Under the nose of a cargo drone, a standard servo works the load hooks. It needs a housing that also serves as the front feet. Datum: the frame's centre, on the bottom plate's underside.

- M3 screws come up at 90 mm forward, ±19 mm, and at 58.7 mm forward, ±18.3 mm.
- Servo axis: 80 mm forward, 21.5 mm down, pointing right. Its tabs bear on a face 13 mm right of centre.
- Case: 40 x 20 mm, from 90 to 50 mm forward. Tab holes: 48 x 10 mm, for 2.9 mm tapping screws.
- The lead leaves at the rear, 8 mm left of centre. The servo must come out with the frame shut.
- The 23 mm horn turns 13 to 16 mm outside the tab face; shield it from the front.
- A stalled servo is pulled aft at its horn with 360 N.
- Ground lies 36.5 mm down at 100 mm forward.
- Provide an eye for a 4 mm tether.
- 500 a year.

Cradle, feet, shield and eye in one piece would need a costly mould, so at 500 a year it is sintered in PA12.

A flange 48 mm wide and 4.2 mm thick takes the four screws. Its 4.7 mm holes accept steel sleeves 4 mm long, so creep can't slacken them.

The cradle is open below: the servo goes in from underneath, and its lead slides up a slot in the rear wall. The pocket has 0.3 mm of play at each end. The stall pull of 360 N presses the case on the end walls, which are 9.7 mm thick in front and 7.7 mm behind. That also leaves at least 2.5 mm of nylon round the 2.3 mm pilot holes, which are 9 mm deep.

Between the pocket's top corner and the sloping back, the rear wall hangs on a neck 26 mm wide. If the top edge of the wall's back lay 11.5 mm down, like the front wall's, the neck would be 3.6 mm thick. The pull acts at the horn's pin, 6 mm below the middle of such a neck, and would bend it with 360 x 6 / (26 x 3.6² / 6) = 38 MPa, and more on the horn's side; sintered PA12 breaks at about 48 MPa. So the edge lies 6.5 mm down. The neck is then 6 mm thick, its middle is 7.5 mm above the pin, and the stress is 360 x 7.5 / (26 x 6² / 6) = 17 MPa. On the horn's side, where the case bears on the wall's end 13 mm off centre, sideways bending adds 360 x 13 / (6 x 26² / 6) = 7 MPa and tension 360 / (26 x 6) = 2 MPa, which makes about 26 MPa.

Two cheeks at the front reach 1 mm below the cradle and are the feet. A 2.6 mm plate stands about 6 mm ahead of the horn. It is a rectangle that reaches 30 mm right of centre, from 9.5 to 33.5 mm down, and so overlaps the horn by 1 mm at the side and by 0.5 mm above and below. A lobe with sloping edges that ended 28.5 mm out would leave the horn's upper 7 mm and a lower corner up to 5.5 mm high bare, and stop 0.5 mm short of its outer face. On the left, an outrigger carries a 30 mm long eye with a 4.7 mm bore.

The model, in CadQuery:

```python
"""Release housing. x points left, y aft and z up from the frame's centre; z = 0 lies 9.5 mm above the bottom plate's underside."""

from math import cos, radians, sin
import cadquery as cq

HEADINGS = (240, 180, 120, 60, 0, 300)  # rotors 1 to 6, clockwise from the front right
ARM_T = 7
PLATE_T = 2.5
Z_BELLY = -ARM_T - PLATE_T
LIMITER_HOLE = 4.7
LIMITER_L = 4
NIP = 0.2
ROOT_U = 60
ROOT_V = 13.5
NOSE_POSTS = [(-19, -90), (19, -90)]
SERVO_Y, SERVO_Z, SERVO_L, SERVO_W, SERVO_NOSE = -80, -31, 40, 20, 10
BOOT_X = 8
BOOT_W = 6
BOOT_H = 3.5
SERVO_SEAT_X = -13
SERVO_HOLES = (48, 10)
SERVO_MID = SERVO_Y - SERVO_NOSE + SERVO_L / 2
FLANGE_T = LIMITER_L + NIP
BLOCK_FRONT, BLOCK_BACK, BLOCK_TOP, BLOCK_BOTTOM, BLOCK_RIB, BLOCK_PLAY, FLANGE_W = -100, -42, -21, -45, 3, 0.3, 48
BLOCK_BACK_TOP = -16  # the rear wall then hangs on a neck 6 mm thick
BLOCK_FOOT, BLOCK_FOOT_L = BLOCK_BOTTOM - 1, 4  # its two cheeks are the aircraft's front feet
SIDE_EYE_X, SIDE_EYE_Z, SIDE_EYE_D, SIDE_EYE_BORE, SIDE_EYE_L = 34, -37, 9, 4.7, 30
SHIELD_X, SHIELD_T, SHIELD_TOP = -30, 2.6, -19  # the plate in front of the horn
SCREW_PILOT = 2.3


def polar(heading, u, v=0):
    """x, y of a point u out along a heading and v to its left."""
    a = radians(heading)
    return (u * cos(a) - v * sin(a), u * sin(a) + v * cos(a))


ROOT_HOLES = [polar(h, ROOT_U, v) for h in HEADINGS for v in (-ROOT_V, ROOT_V)]
HOUSING_HOLES = [(x, y) for x, y in ROOT_HOLES if y < 0 and abs(x) < FLANGE_W / 2]
SERVO_SCREWS = [(SERVO_MID + i * SERVO_HOLES[0] / 2, SERVO_Z + j * SERVO_HOLES[1] / 2) for i in (-1, 1) for j in (-1, 1)]

half, under = -SERVO_SEAT_X, Z_BELLY - FLANGE_T
flange = (
    cq.Workplane("XY", origin=(0, (NOSE_POSTS[0][1] + HOUSING_HOLES[0][1]) / 2, under))
    .rect(FLANGE_W, HOUSING_HOLES[0][1] - NOSE_POSTS[0][1] + 10)
    .extrude(FLANGE_T)
    .edges("|Z")
    .fillet(5)
)

# the cradle, seen from the side
neck = SERVO_Y - SERVO_NOSE - 4
cradle = (
    cq.Workplane("YZ")
    .polyline([(BLOCK_FRONT, BLOCK_BOTTOM), (BLOCK_BACK, BLOCK_BOTTOM), (BLOCK_BACK, BLOCK_BACK_TOP), (HOUSING_HOLES[0][1] + 4, under),
               (neck, under), (neck, BLOCK_TOP), (BLOCK_FRONT, BLOCK_TOP)])
    .close()
    .extrude(half, both=True)
)
servo_bay = (
    cq.Workplane("YZ")
    .center(SERVO_MID, SERVO_Z + SERVO_W / 2 + BLOCK_PLAY - SERVO_W)
    .rect(SERVO_L + 2 * BLOCK_PLAY, 2 * SERVO_W)
    .extrude(half + 1, both=True)
)
slot = (
    cq.Workplane("YZ")
    .center(SERVO_MID - 5, (BLOCK_TOP + under) / 2)
    .slot2D(SERVO_L - 10, 3)
    .extrude(half + 1, both=True)
)
cradle = cradle.cut(servo_bay).cut(slot)

cheeks = (
    cq.Workplane("XY", origin=(0, BLOCK_FRONT, BLOCK_FOOT))
    .pushPoints([(BLOCK_RIB / 2 - half, 0), (half - BLOCK_RIB / 2, 0)])
    .rect(BLOCK_RIB, BLOCK_FOOT_L)
    .extrude(BLOCK_TOP + 2 - BLOCK_FOOT)
)
bar = (
    cq.Workplane("YZ", origin=(BLOCK_RIB / 2 - half, BLOCK_FRONT, BLOCK_TOP - 2))
    .circle(1.5)
    .extrude(2 * half - BLOCK_RIB)
)

# outrigger with an eye for a tether
outrigger = (
    cq.Workplane("XZ", origin=(0, neck, 0))
    .polyline([(half, BLOCK_BOTTOM + 2), (SIDE_EYE_X, SIDE_EYE_Z - 3), (SIDE_EYE_X + 3, SIDE_EYE_Z), (SIDE_EYE_X + 3, BLOCK_TOP - 5), (half, BLOCK_TOP)])
    .close()
    .extrude(BLOCK_RIB)
)

# shield in front of the horn
shield = (
    cq.Workplane("XZ", origin=(0, BLOCK_FRONT, 0))
    .polyline([(-half, BLOCK_BOTTOM + 2), (-half, SHIELD_TOP), (SHIELD_X, SHIELD_TOP), (SHIELD_X, BLOCK_BOTTOM + 2)])
    .close()
    .extrude(-SHIELD_T)
)

eye_plane = cq.Workplane("XZ", origin=(SIDE_EYE_X, BLOCK_FRONT, SIDE_EYE_Z))
eye = eye_plane.circle(SIDE_EYE_D / 2).extrude(-SIDE_EYE_L)
eye_bore = eye_plane.circle(SIDE_EYE_BORE / 2).extrude(-SIDE_EYE_L)

limiter_holes = (
    cq.Workplane("XY", origin=(0, 0, under))
    .pushPoints(NOSE_POSTS + HOUSING_HOLES)
    .circle(LIMITER_HOLE / 2)
    .extrude(FLANGE_T)
)
screw_holes = (
    cq.Workplane("YZ", origin=(SERVO_SEAT_X, 0, 0))
    .pushPoints(SERVO_SCREWS)
    .circle(SCREW_PILOT / 2)
    .extrude(9)
)

# the servo goes in from below, and its lead slides up this slot
lead_slot = (
    cq.Workplane("XZ", origin=(0, BLOCK_BACK, 0))
    .center(BOOT_X - BOOT_W / 2 - 1 + half / 2, SERVO_Z + BOOT_H / 2 + 1 - SERVO_W / 2)
    .rect(half, SERVO_W)
    .extrude(SERVO_NOSE)
)

result = (
    flange.union(cradle)
    .union(cheeks)
    .union(bar)
    .union(outrigger)
    .union(shield)
    .union(eye)
    .cut(eye_bore)
    .cut(limiter_holes)
    .cut(screw_holes)
    .cut(lead_slot)
)
```
